This housing holds the fifth joint of a robot arm and hangs by a side port from the fourth joint's output. Measured from where its two square axes cross, the port's seam lies 71.15 mm out and the joint's own output seam 64 mm down; the port meets a flange with 16 radial teeth, a 64.4 mm recess and a clamp on 72 mm cones. Inside go a gear 82 mm across (its inner face 27.5 mm down, twelve M3 on a 76 mm circle, the first 15 degrees from the port), a 26 x 4 mm shaft seal with its top 30 mm down, a 32 x 7 mm bearing with its top 21.5 mm down, a stator 54 mm across and 16 mm long from 16.5 mm down, and a bearing carrier and the posts of a circuit board, screwed on 7 mm up. Counted from the port, anticlockwise as seen from the cap, the carrier's four M3 lie at 0, 90, 195 and 265 degrees on a 61 mm circle, and the three posts' M3 at 60, 180 and 300 degrees on a 72.4 mm circle. At the output's end a PTFE sealing ring slides on an 85.8 mm step, 1.5 mm wide. A cap closes it along a slope from 13 mm up to 48.5 mm over the port, and wires pass into the port. When a brake slips, the port carries 95 N m, as torque or as bending; 1,500 a year, IP54.

Two crossing barrels with rooms wider than their openings are hard to mill from solid, so this is a gravity die casting in A356 round a sand core, with the seats turned and the port's pockets milled afterwards.

- Barrel and port are both 90 mm across and blend into each other. The barrel's wall is 3.2 mm round the motor and 4 mm round the gear; the port's is 3.7 mm where it is hollow.
- The port's core reaches down to the underside too, to 41.3 mm from the port's axis between the ribs, which leaves the same 3.7 mm wall. A core no deeper than the port's mouth would leave a solid lump there, up to 18 mm thick and 25 mm long beside 4 mm walls. It would freeze last and shrink into pores next to the neck.
- A sleeve stands inside the barrel and holds the stator. Ribs tie it through the three board posts to the outer wall.
- The barrel's wall runs on across the port and leaves a 16 x 20 mm window for the wires. A 5 mm bar above it gives them a place to be tied.
- The port's neck is 67 mm outside and 59 mm inside. There, 95 N m gives about 8 MPa in bending, or 4 MPa of shear as torque. It joins the shell through 4.7 mm of metal, with a 0.8 mm root radius.
- The gear's screws thread into a 6 mm bulkhead, twice their diameter.

The part in build123d (millimetres):

```python
"""Wrist 2 housing."""

import math
from functools import cache
from build123d import *

UPPER_ARM_OFFSET = 176  # sideways from the base axis
FOREARM_OFFSET = 39
WRIST_OFFSET = 174.15
WRIST_DROP = 119.85
LEAD_IN = 0.5
STOCK = 1.5  # on the machined faces of castings
PLAY = 0.02  # a side, on pilots and bonded seats
SEAT_FIT = 0.01
END_BEVEL = 0.6  # the bright edge of a housing beside its band
PITCH = {2: 0.4, 3: 0.5, 4: 0.7, 5: 0.8, 6: 1}
FLANK = math.tan(math.radians(30))  # coupling teeth and clamp vee
POCKET_FACE = 0.5
SPIGOT_TOP = 2
TIP_GAP, KEY_EXTRA = 0.5, 0.5  # under each tooth; the key tooth's pocket is this much deeper
KEY_PLAY = 0.6  # a side: the key tooth only sets the angle; its flanks stay 0.3 clear, and the equal teeth bear
BEARING_WIDTH = 7
SEAL_WIDTH = 4
SEAL_LIP = 1.5  # between front seal and front bearing
GEAR_SCREWS = 12  # in each of the gear's two bolt circles
GEAR_PILOT = 2.5
CARRIER_SPIGOT = 3
CARRIER_HUB = 7.2
BOSS, RIB = 8, 4
LEAD_SLOT = 12  # where the leads of motor and thermistor leave the sleeve
WINDOW_WIDTH, LINTEL, MULLION = 16, 6, 5  # cable window in the side port, and the bar over it that the wires are tied to
STAR = 2
FRICTION_WASHER = 1.2
PIN_BODY = 9.7
PIN_COLLAR = 0.8
PIN_NECK_D = 2.5
PIN_STROKE = 2.8
PIN_CLEAR = 0.7
PIN_OVERTRAVEL = 0.6  # free under the released pin, so that the plunger always reaches its pole; board and posts stray by 0.26
CODE_RING, READER, READ_GAP = 1, (5, 8, 1), 0.5
BOARD = 1.6
BOARD_POST = 20
PLATE_POST = 8
BLOCK_CLEAR = 1.2


class Size:
    """One joint size. A module's z runs from the output to the cap, its side port points along x, and both axes cross at the origin."""

    def __init__(s, k):
        def pick(*large_medium_small):
            return large_medium_small[k]

        s.name = pick("Large", "Medium", "Small")
        # skin
        s.r = pick(74, 59, 45)
        s.out = pick(86, 70, 64)  # to the output's clamp
        s.port = pick(UPPER_ARM_OFFSET - s.out, 70, WRIST_DROP - s.out)  # to the port's clamp
        s.blend = pick(34, 26, 13)  # how much the radius between barrel and port grows toward the sides
        s.rim = pick((33, 59, 77.5), (27, 49, 62.5), (13, 34.5, 48.5))  # its height opposite the port, on the axis and over the port
        s.crown = pick(84, 69, 56)
        s.cap_edge = pick(13, 11, 10)
        s.posts = pick((30, 90, 150, 210, 270, 330), (45, 135, 225, 315), (60, 180, 300))
        s.post_r = pick(62.5, 49.5, 36.2)
        s.band = pick(1.5, 1.5, 1.2)
        s.wall = pick(5, 4, 3.2)
        # coupling
        s.m = pick(5, 4, 3)  # screws of gear and clamp
        s.clamp = pick(6, 5, 3.8)  # half its width
        s.vee_r, s.vee_tip, s.neck_r = pick((61, 2.6, 57.3), (48, 2.2, 45), (36, 1.8, 33.5))
        s.pilot_r, s.mouth_r = pick((55, 51), (42.5, 39.5), (32.2, 29.5))
        s.neck_wall = pick(6.5, 7.5, 4.5)  # the least that joins a port's neck to its shell
        s.neck_root = pick(1, 1, 0.8)  # radius where a neck meets its shoulder
        s.teeth, s.pocket = pick((20, 2), (16, 1.7), (16, 1.3))
        s.clamp_screw_x, s.clamp_seat, s.clamp_screw = pick((66.9, 8, 20), (52.8, 7, 16), (39.8, 6, 12))
        s.slide = pick((1.1, 2), (1.1, 1.5), (0.9, 1.5))  # sliding ring's step: how far it lies under the clamp's outside, and its width
        s.slide_grip = pick(0.4, 0.3, 0.25)  # a side: the ring is stretched by 0.55% onto its step, and still bears on it all round at 75 C
        s.shoulder = s.clamp + pick(1, 1, 0.9)
        s.clamp_r = s.r - s.band
        s.step_r = s.clamp_r - s.slide[0]
        s.band_end = s.clamp + 0.4 + s.slide[1]
        s.vee_root = s.vee_tip + (s.vee_r - s.neck_r) * FLANK
        s.tooth_tip = POCKET_FACE - s.pocket + TIP_GAP
        # gear
        s.gear = pick(32, 25, 20)
        s.gear_r, s.gear_bolt_r, s.spline_r, s.spline_bolt_r, s.pitch_r = pick((70, 65, 55, 50, 40.5), (55, 51, 42.5, 38.5, 32), (41, 38, 33, 29, 25))
        s.gear_length, s.gear_grip, s.spline_width, s.cam_width = pick((44, 25, 16, 21), (37, 22, 13, 18), (28, 19, 9, 14))
        s.land_r, s.brim_ring_r = s.spline_r - 1, s.spline_r + 2  # the gear's seat starts here, and its O-ring lies here
        s.gear_turn = pick(15, 0, 15)  # keeps the gear's screws clear of the posts
        s.flange, s.flange_screw, s.counterbore = pick((13, 16, 9), (11, 12, 7.5), (8.5, 8, 6))
        s.bulkhead = 2 * s.m
        # motor, shaft and what sits on it
        s.stator_r, s.stack, s.overhang, s.gap_r, s.rotor_r, s.stator_rim = pick((49, 23, 5.5, 36.5, 30, 2.2), (38, 18, 5, 27.5, 22, 2), (27, 16, 4, 19, 14, 1.6))
        s.journal_r, s.seat_r, s.bore_r = pick((20, 17.5, 14.5), (15, 14, 11.5), (10, 9, 7.5))
        s.cam_seat_r = s.seat_r + pick(0.03, 0.025, 0.02)  # pressed into the wave generator
        s.tube_seal = pick((17.5, 4), (14, 4), (10, 3))  # outside radius and width
        s.bearing_r, s.boss_r = s.journal_r + 6, s.journal_r + 9
        s.seal_r = s.journal_r + pick(3.5, 3.5, 3)
        s.preload = pick((0.9, 1.6, 2.7, 4, 300), (0.8, 1.6, 3, 3, 180), (0.55, 1.6, 2.7, 3, 100))  # wave washer: thickness, fitted and free height, waves, newtons
        s.clip, s.groove_r, s.clip_width = pick((1.5, 16.5, 3.9), (1.5, 13.3, 3.2), (1.2, 8.5, 2.4))  # DIN 471
        s.disc = pick((0.6, 0.9, 1.7, 335), (0.5, 0.8, 1.5, 188), (0.35, 0.6, 1.05, 125))  # the brake's disc spring: thickness, fitted and free height, newtons
        s.washer_r, s.flat_r = pick(22.5, 20, 12.5), s.groove_r + 0.1  # two flats on the shaft drive the friction washers
        s.tube_r, s.tube_bore_r, s.tube_seat_r = pick((14, 11.5, 12.5), (11, 9, 10), (7, 5, 6))
        s.tube_bearing_r, s.tube_bearing = pick((16, 6705), (13.5, 6704), (9, 6701))
        s.hub_r = pick(18.4, 15, 10.2)
        s.code_r = pick(23.5, 20.5, 15.5)
        s.hub_flange_r = s.code_r - 1
        s.key_angle = pick(240, 255, 215)  # where a key reaches the set screw between the posts
        s.reader_r = s.code_r - 1.5
        s.pin_r, s.brake_angle, s.spokes = pick((34, 180, 4), (28, 180, 3), (22, 130, 3))
        s.carrier_bolt_r, s.carrier_r, s.lead_angle = pick((53, 56.5, 15), (42, 45.5, 22), (30.5, 33.2, 25))
        s.star_r = s.pin_r - PIN_NECK_D / 2 - 0.45
        s.carrier_angles = pick((45, 135, 225, 310), (0, 90, 180, 265), (0, 90, 195, 265))  # clear of the posts, and out of step, so that the carrier fits one way only
        s.block_angle, s.block_width, s.block_length, s.block_screw_x = pick((63, 22, 22, 35.5), (67, 21, 20, 29.5), (70, 17, 15, 21.5))  # under the bridge
        s.block_x = s.code_r + BLOCK_CLEAR
        s.window, s.sill = pick((20, 8), (16, 6), (12, 8))  # the cable window reaches so far above and below the port's axis
        s.room_r = s.r - s.wall
        s.board_r, s.board_flat, s.board_notch = s.post_r + 3.9, s.room_r - pick(17, 13, 11), pick(48, 52, 56)
        s.plate_r, s.plate_posts = pick(46, 36, 24), [a for a in s.posts if 50 < a < 310]  # clear of the sockets
        s.cap_posts = pick((35, 20, 15, 15, 20, 35), (22, 8, 8, 22), (10, 6, 10))
        # stations along the axis
        s.z_end = -s.out + s.clamp + 0.4
        s.z_spline = -s.out + s.flange
        s.z_brim = s.z_spline + s.gear_length
        s.z_floor = s.z_brim + s.bulkhead
        s.z_hub = s.z_floor - BEARING_WIDTH - SEAL_LIP - SEAL_WIDTH
        s.z_cam = s.z_spline + GEAR_PILOT + 1
        s.z_stack = s.z_floor + 1 + s.overhang
        s.z_deck = s.z_stack + s.stack + s.overhang + 0.5 + CARRIER_SPIGOT
        s.z_rear = s.z_deck - CARRIER_SPIGOT
        s.z_brake = s.z_deck + CARRIER_HUB + 0.5
        s.z_star = s.z_brake + FRICTION_WASHER
        s.z_clip = s.z_star + STAR + FRICTION_WASHER + s.disc[1]
        s.z_pin = s.z_star - PIN_CLEAR - PIN_BODY
        s.z_well = s.z_pin - PIN_OVERTRAVEL
        s.z_sleeve = s.z_pin + PIN_COLLAR + PIN_STROKE
        s.z_board = s.z_deck + BOARD_POST
        s.z_parts = s.z_board + BOARD
        s.z_motor_code = s.z_board - READER[2] - READ_GAP - CODE_RING
        s.z_hub_screw = (s.z_clip + s.clip + s.z_motor_code) / 2
        s.z_tube_bearing = s.z_motor_code + 0.5
        s.z_output_code = s.z_parts + READER[2] + READ_GAP
        s.z_plate = s.z_parts + PLATE_POST
        s.z_tie = pick(48, 33, 35.5)  # on the bar over the cable window
        # sockets on the joint board: power and bus for the shaft, power and bus for the port, motor; on the large one also the fused power for the elbow
        s.socket_x = pick(38, 31, 22.5)
        s.brake_socket, s.thermistor_socket = pick(((-50, -4), (33, 49)), ((-40, -17), (22, 42)), ((-31, 8), (8, 34.5)))
        s.socket_y = dict(zip(("J1", "J3", "J2", "J4", "J5", "J8"), pick((-22, -35, 3.5, 16.3, 32, -9.3), (-17.2, -26.3, -7.8, 1.3, 18.3), (-12.5, -22, -2.3, 7.2, 18.8))))


LARGE, MEDIUM, SMALL = SIZES = Size(0), Size(1), Size(2)
LONG_PORT = WRIST_OFFSET - FOREARM_OFFSET - SMALL.out  # wrist 2
UP = (Align.CENTER, Align.CENTER, Align.MIN)
DOWN = (Align.CENTER, Align.CENTER, Align.MAX)


def polar(r, angle, z=0):
    return Vector(r * math.cos(math.radians(angle)), r * math.sin(math.radians(angle)), z)


def around(r, count, start=0, z=0):
    return [polar(r, start + 360 * k / count, z) for k in range(count)]


def outline(corners):
    """Corners are (r, z), (r, z, chamfer) or (r, z, -radius). Gives each point with the centre of the arc that leads to it, or None after a line."""
    points, out = [Vector(c[0], c[1]) for c in corners], []
    for k, (p, corner) in enumerate(zip(points, corners)):
        if len(corner) == 2:
            out.append((p, None))
            continue
        back, on = (points[k - 1] - p).normalized(), (points[(k + 1) % len(points)] - p).normalized()
        half, size = math.acos(back.dot(on)) / 2, corner[2]
        leg = size if size > 0 else -size / math.tan(half)
        out += [(p + back * leg, None), (p + on * leg, None if size > 0 else p - (back + on).normalized() * size / math.sin(half))]
    return out


def section(corners, plane=Plane.XZ):
    path = outline(corners)
    with BuildSketch(plane) as sketch:
        with BuildLine():
            for (a, _), (b, centre) in zip(path, path[1:] + path[:1]):
                if centre is None:
                    Line(a, b)
                else:
                    ThreePointArc(a, centre + ((a + b) / 2 - centre).normalized() * (a - centre).length, b)
        make_face()
    return sketch.sketch


def turned(corners):
    with BuildPart() as part:
        revolve(section(corners), Axis.Z)
    return part.part


def tap_drill_depth(m, depth):
    return depth + 3 * PITCH[m]


@cache
def blind_thread(m, depth):
    """What tap and tap drill take out below z = 0."""
    core, deep = (m - PITCH[m]) / 2, tap_drill_depth(m, depth)
    return turned([(0, 0), (m / 2, 0), (m / 2, -depth), (core, -depth), (core, -deep), (0, -deep - core / math.tan(math.radians(70)))])


def vee(s, side, z=0):
    """A flange's cone and neck, outward from the clamp's middle at z."""
    return [(s.vee_r, z + side * s.vee_tip), (s.neck_r, z + side * s.vee_root)]


def pocket_flange(s, z=0):
    """From the mouth over the spigot and the face to the foot of the shoulder."""
    spigot = s.pilot_r - 0.05
    return [(s.mouth_r, z + SPIGOT_TOP, 0.3), (spigot, z + SPIGOT_TOP, LEAD_IN), (spigot, z + POCKET_FACE), (s.vee_r, z + POCKET_FACE), *vee(s, -1, z), (s.neck_r, z - s.shoulder, -s.neck_root)]


def pocket_floor(s, k):
    return POCKET_FACE - s.pocket - KEY_EXTRA * (k == 0)


@cache
def wedges(s, key_play=KEY_PLAY):
    """Radial wedges with 30 degree flanks: the pockets of one flange and, cut short and without the key's play, the teeth of the other."""
    with BuildPart() as part:
        for k in range(s.teeth):
            way, floor, play = polar(1, 360 * k / s.teeth), pocket_floor(s, k), key_play * (k == 0)
            half, bottom = play + (SPIGOT_TOP + 0.05 - floor) / FLANK, [(-play, floor), (play, floor)] if play else [(0, floor)]
            with BuildSketch(Plane(way * (s.mouth_r - 2), Vector(0, 0, 1).cross(way), way)):
                Polygon(*bottom, (half, SPIGOT_TOP + 0.05), (-half, SPIGOT_TOP + 0.05), align=None)
            extrude(amount=s.vee_r - s.mouth_r + 3)
    return part.part


def neck_waste(s):
    """The air round a cast neck."""
    return turned([(0, SPIGOT_TOP + STOCK), (s.vee_r + STOCK, SPIGOT_TOP + STOCK), (s.vee_r + STOCK, 1 - s.shoulder), (s.r + 1, 1 - s.shoulder), (s.r + 1, 40), (0, 40)])


def port_plane(port):
    return Plane((port, 0, 0), (0, 0, -1), (1, 0, 0))


@cache
def beyond_rim(s, lift, side):
    """All that lies above (1) or below (-1) the sloping rim, once that is lifted."""
    low, middle, high = (z + lift for z in s.rim)
    far, slope, sag = 1.6, (high - low) / 2, middle - (high + low) / 2
    ends = [(way * far * s.r, middle + way * far * slope - far**2 * sag) for way in (-1, 1)]
    with BuildPart() as part:
        with BuildSketch(Plane.XZ):
            with BuildLine():
                ThreePointArc(ends[0], (0, middle), ends[1])
                Polyline(ends[1], (ends[1][0], side * 3 * s.r), (ends[0][0], side * 3 * s.r), ends[0])
            make_face()
        extrude(amount=far * s.r, both=True)
    return part.part


@cache
def tee(s, port):
    """Barrel and port as one loft through T-shaped sections; the blend widens toward the sides. The ends run on as core prints."""
    top, bottom, mouth, steps = s.r + 20, -s.out - 12, port + 18, 18
    with BuildPart() as part:
        for k in range(steps + 1):
            angle = math.radians(-89 + 178 * k / steps)
            half = s.r * math.cos(angle)
            with BuildSketch(Plane.XZ.offset(s.r * math.sin(angle))) as cut:
                Polygon((-half, bottom), (half, bottom), (half, -half), (mouth, -half), (mouth, half), (half, half), (half, top), (-half, top), align=None)
                fillet([v for v in cut.vertices() if abs(v.X - half) + abs(abs(v.Y) - half) < 0.001], 2.5 + s.blend * math.sin(angle) ** 2)
        loft()
    return part.part


def gear_bore(s):
    """The turned faces on the output side, from the sliding ring's step in to the front bearing's lip."""
    step, lip = s.step_r, s.z_hub + SEAL_WIDTH
    return [(s.r + 1, s.z_end + s.slide[1] + END_BEVEL + 1), (s.r - END_BEVEL, s.z_end + s.slide[1]), (step, s.z_end + s.slide[1]), (step, s.z_end, 0.3), (s.gear_r + PLAY, s.z_end, LEAD_IN), (s.gear_r + PLAY, s.z_brim),
            (s.land_r - 2, s.z_brim), (s.land_r - 2, s.z_hub), (s.seal_r, s.z_hub, LEAD_IN), (s.seal_r, lip), (s.seal_r - 0.8, lip)]


def motor_bore(s):
    """The turned faces on the cap side, from the posts in to the front bearing's lip."""
    ledge, seat = s.stator_r - s.stator_rim + 0.5, s.z_floor - BEARING_WIDTH
    return [(s.post_r + BOSS / 2 + 0.3, s.z_deck), (s.stator_r + PLAY, s.z_deck, LEAD_IN), (s.stator_r + PLAY, s.z_stack), (ledge, s.z_stack), (ledge, s.z_floor),
            (s.bearing_r + SEAT_FIT, s.z_floor, LEAD_IN), (s.bearing_r + SEAT_FIT, seat), (s.seal_r - 0.8, seat)]


def mouth_depth(s, port):
    return min(s.shoulder + s.wall + 2, port - s.r - 1)


@cache
def housing_waste(s, port):
    """The rooms inside a housing as cast, and the air beyond its three ends."""
    back, deck, sleeve = port - max(mouth_depth(s, port) - 0.5, s.shoulder + s.neck_wall), s.z_deck + STOCK, s.stator_r + s.wall
    with BuildPart() as port_room:
        with BuildSketch(Plane.YZ.offset(s.r / 3)):
            Circle(s.room_r - 0.5)  # all round: a solid underside would shrink into pores next to the neck
        extrude(amount=back - s.r / 3)
        with BuildSketch(Plane.YZ.offset(s.r / 2)):
            Circle(s.mouth_r - STOCK)
        extrude(amount=port)
        with Locations((0, 0, s.window + LINTEL)):  # the barrel's wall runs on across the port
            Cylinder(s.r, 2 * s.r, align=DOWN, rotation=(0, 0, 180), mode=Mode.SUBTRACT)
        Box(2 * s.r, MULLION, s.r, align=UP, mode=Mode.SUBTRACT)
        with BuildSketch(Plane.YZ):  # ribs
            with PolarLocations(s.r / 2 + WINDOW_WIDTH * 0.8, 4, start_angle=180, angular_range=240):
                Rectangle(s.r, RIB)
        extrude(amount=back - 3, mode=Mode.SUBTRACT)
        with BuildSketch(Plane.YZ.offset(s.room_r - 3)):  # cable window
            with Locations((0, (s.window - s.sill) / 2)):
                RectangleRounded(WINDOW_WIDTH, s.window + s.sill, 5)
        extrude(amount=s.wall + 4)
    with BuildPart() as part:
        revolve(section([(0, s.z_floor), (s.room_r, s.z_floor, -1.5), (s.room_r, 2 * s.r), (0, 2 * s.r)], Plane.XZ.rotated((0, 0, 180))), Axis.Z)
        with BuildSketch(Plane.XY.offset(s.z_floor)):  # stator sleeve, the carrier's bosses, the board's posts
            Circle(sleeve)
            with Locations(*carrier_holes(s), *[polar(s.post_r, a) for a in s.posts]):
                Circle(BOSS / 2)
        extrude(amount=deck - s.z_floor, mode=Mode.SUBTRACT)
        with BuildSketch(Plane.XY.offset(s.z_floor)):  # ribs from the sleeve through the posts to the wall
            for a in s.posts:
                Rectangle(s.r, RIB, align=(Align.MIN, Align.CENTER), rotation=a)
        extrude(amount=s.z_deck - 2 - s.z_floor, mode=Mode.SUBTRACT)
        with BuildSketch(Plane.XY.offset(s.z_stack + s.stack)):  # slot for the motor's leads
            Rectangle(sleeve + 1, LEAD_SLOT, align=(Align.MIN, Align.CENTER), rotation=s.lead_angle)
        extrude(amount=s.r / 2)
        relief, eye, coil, end = s.z_brim + 0.5, s.seal_r - 0.8 - STOCK, s.stator_r - s.stator_rim - 1, s.z_end - STOCK
        revolve(section([(0, deck + 1), (coil, deck + 1), (coil, s.z_floor + STOCK), (eye, s.z_floor + STOCK - 0.3), (eye, s.z_hub - STOCK), (s.boss_r, s.z_hub - STOCK), (s.boss_r, relief, -1.5),
                         (s.land_r, relief, -1.5), (s.land_r, s.z_brim - STOCK + 0.3), (s.gear_r - STOCK, s.z_brim - STOCK, -1.5), (s.gear_r - STOCK, end), (s.r + 5, end), (s.r + 5, end - 40), (0, end - 40)]), Axis.Z)
        add(port_room.part)
        add(beyond_rim(s, 0, 1))
        with Locations(port_plane(port)):
            add(neck_waste(s))
    return part.part


@cache
def make_housing(s, port):
    back = -mouth_depth(s, port)
    with BuildPart() as part:
        add(tee(s, port))
        add(housing_waste(s, port), mode=Mode.SUBTRACT)
        front, rear = gear_bore(s), motor_bore(s)
        revolve(section([(0, s.z_end - 5), (front[0][0], s.z_end - 5), *front, *rear[::-1], (rear[0][0], s.z_deck + 3), (0, s.z_deck + 3)]), Axis.Z, mode=Mode.SUBTRACT)
        with Locations(port_plane(port)):
            add(turned([(0, back), (s.mouth_r, back), *pocket_flange(s), (s.r + 2, -s.shoulder), (s.r + 2, 9), (0, 9)]), mode=Mode.SUBTRACT)
            add(wedges(s), mode=Mode.SUBTRACT)
        with Locations(*around(s.gear_bolt_r, GEAR_SCREWS, s.gear_turn, s.z_brim)):
            Cylinder(s.m / 2, s.bulkhead + 2, align=UP, mode=Mode.SUBTRACT)
        with Locations(*deck_holes(s)):
            add(blind_thread(3, DECK_THREAD), mode=Mode.SUBTRACT)
    return part.part


DECK_THREAD = 7


def carrier_holes(s, z=0):
    return [polar(s.carrier_bolt_r, a, z) for a in s.carrier_angles]


def deck_holes(s):
    return carrier_holes(s, s.z_deck) + [polar(s.post_r, a, s.z_deck) for a in s.posts]


result = make_housing(SMALL, LONG_PORT)
```
